- A floor that parts an oven's hot room from the 220 V electrics above, and carries and earths them.
- Datum: x from the middle, y rearward from the cabinet's front.
- It rests on cabinet flanges that reach in to x ±204 and back to y 19, with M4 nuts at x ±212, y 47.5 and 347.5. The rear has no support.
- The head's flanges lie at the same level: x ±221, y 376.
- Three upright 8 mm pipes, fitted later from the rear: y 368, x 18, -18, -95.
- Two 6 mm tubes at x 155.5, y 109.5 and 116.5 move up to 2 mm with the hot chamber.
- Circuit board: x 65 and 135, y 60 and 160. Heat sink with relay, 0.2 kg: x 48 and 112, y 250. Earth studs: (184, 235), (198, 265). Clip posts: x 166.5, y 70 and 160.
- Wires pass at x 185 and -55, y 360, and are tied at seven places.
- 2,000 a year.

Cable ties need something to hold, and the rear edge hangs free. Both can be formed from the sheet itself, so I punch the deck from 1 mm galvanised steel. Its bare zinc also gives the earth studs a conducting seat.

At 440 x 372 mm it overlaps the cabinet's flanges by 16 mm at the sides and front, and clears the head's flanges by 1 mm.

A swage 386 mm long, 12 wide and 3 high runs across at y 300 and stiffens the plate toward its unsupported edge. Seven lanced bridges, 18 x 4 mm and 3 high, take the ties without extra parts.

The three pipe slots are 11 mm wide and open at the rear, so bent pipes slide in with their fittings on. One slot of 25 x 11 mm passes both tubes with 6 mm at its ends and 2.5 at its sides, more than the chamber's 2 mm of movement. Wires pass through two 14 mm holes for grommets.

The model, in build123d:

```python
"""Deck. Closes the hot room and carries the electrics. Origin: over the middle of the cabinet's front"""

from build123d import *

WIDTH = 480
DEPTH = 395
SIDE, MID_Y = WIDTH / 2, DEPTH / 2
SHEET = 1
M4_CLEAR = 4.5
CLINCH = {3: (4.2, 6.3, 1.5), 4: (5.4, 7.9, 2), 6: (8.7, 11, 4)}  # hole, body, height
DECK_W, DECK_FRONT, DECK_REAR = 440, 3, 375
SWAGE_Y, SWAGE_L, SWAGE_W, SWAGE_H = 300, 380, 6, 3  # stiffens the deck toward its free rear edge
RING_Y = (38, 188)  # the slot for the two tubes lies midway between these
DECK_SCREWS = [(s * (SIDE - 28), MID_Y + k * 150) for s in (-1, 1) for k in (-1, 1)]  # x, y
ROOM_W = 300
WALL = 2.5
OUT_X = ROOM_W / 2 + WALL
HEATER_Y = sum(RING_Y) / 2
POCKET_D = 6
POCKET_X = OUT_X + POCKET_D / 2
PIPE_D = 8
RISER_Y = 368
GAUGE_X = -95
VACUUM_X, VENT_X = 18, -18
STUB_X = (VACUUM_X, VENT_X, GAUGE_X)
POWER_AT = (100, 110)
POWER_HOLES = [(sx * 35, sy * 50) for sx in (-1, 1) for sy in (-1, 1)]
SINK_AT = (80, 250)
SINK_FEET = 64
SINK_SCREWS = [(SINK_AT[0] + s * SINK_FEET / 2, SINK_AT[1]) for s in (-1, 1)]
POWER_SCREWS = [(POWER_AT[0] + x, POWER_AT[1] + y) for x, y in POWER_HOLES]
LOOM_Y = 360
LOOM_X = 185
PROBE_X = -55
GROMMETS = [(LOOM_X, LOOM_Y), (PROBE_X, LOOM_Y)]
GROMMET_HOLE = 14
DECK_EARTHS = [(184, 235), (198, 265)]
BRIDGE_L, BRIDGE_W, BRIDGE_H = 18, 4, 3  # lanced up from the deck for cable ties, along y
BRIDGES = {"mains": (166, 230), "heat": (134, 230), "loom": (LOOM_X, 325), "input": (45, 150), "probe rear": (PROBE_X, 270), "probe middle": (PROBE_X, 190), "probe front": (30, 50)}
CLIP_REACH = 11
PILLAR_D = 7.1
SENSOR_CLIP_Y = 70
SLEEVE_CLIP_Y = 160
PILLARS = [(POCKET_X + CLIP_REACH, y) for y in (SENSOR_CLIP_Y, SLEEVE_CLIP_Y)]
PIPE_SLOT, PIPE_SLOT_L = PIPE_D + 3, 25
DECK_HOLES = [(DECK_SCREWS, M4_CLEAR), (GROMMETS, GROMMET_HOLE), (SINK_SCREWS, CLINCH[4][0]), (POWER_SCREWS, CLINCH[3][0]), (DECK_EARTHS, 4), (PILLARS, PILLAR_D)]
UP = (Align.CENTER, Align.CENTER, Align.MIN)


def level(z):
    """Sketch in x, y; extrudes upward."""
    return Plane.XY.offset(z)


def outline(points):
    """A face through corners (u, v), or (u, v, radius) where they are rounded."""
    corners = [p[:2] for p in points]
    if sum(a[0] * b[1] - a[1] * b[0] for a, b in zip(corners, corners[1:] + corners[:1])) < 0:
        corners.reverse()
    with BuildSketch() as face:
        Polygon(*corners, align=None)
        for u, v, radius in (p for p in points if len(p) == 3):
            fillet(face.vertices().sort_by_distance((u, v, 0))[0], radius)
    return face.sketch


def deck_plate():
    with BuildPart() as deck:
        with BuildSketch():
            with Locations((0, (DECK_FRONT + DECK_REAR) / 2)):
                Rectangle(DECK_W, DECK_REAR - DECK_FRONT)
            with Locations(*[(x, DECK_REAR) for x in STUB_X]):  # the pipes slide in from the rear
                SlotCenterToCenter(2 * (DECK_REAR - RISER_Y), PIPE_SLOT, rotation=90, mode=Mode.SUBTRACT)
            with Locations((POCKET_X, HEATER_Y)):  # both pockets pass, with room for the chamber to grow
                SlotOverall(PIPE_SLOT_L, PIPE_SLOT, rotation=90, mode=Mode.SUBTRACT)
            for places, d in DECK_HOLES:
                with Locations(*places):
                    Circle(d / 2, mode=Mode.SUBTRACT)
        extrude(amount=SHEET)
    return deck.part


arch = [(-BRIDGE_L / 2, 0), (BRIDGE_H - BRIDGE_L / 2, BRIDGE_H), (BRIDGE_L / 2 - BRIDGE_H, BRIDGE_H), (BRIDGE_L / 2, 0)]
with BuildPart() as bridge:
    extrude(Plane.YZ * outline(arch + [(y, z + SHEET) for y, z in arch[::-1]]), BRIDGE_W / 2, both=True)
with BuildPart() as deck:
    add(deck_plate())
    with Locations(*BRIDGES.values()):
        Box(BRIDGE_W, BRIDGE_L, SHEET, align=UP, mode=Mode.SUBTRACT)
        add(bridge.part)
    for z, mode in ((SHEET, Mode.ADD), (0, Mode.SUBTRACT)):
        with BuildSketch(level(z)):
            with Locations((0, SWAGE_Y)):
                SlotOverall(SWAGE_L + 2 * SWAGE_H, SWAGE_W + 2 * SWAGE_H)
        extrude(amount=SWAGE_H, taper=45, mode=mode)

result = deck.part
```
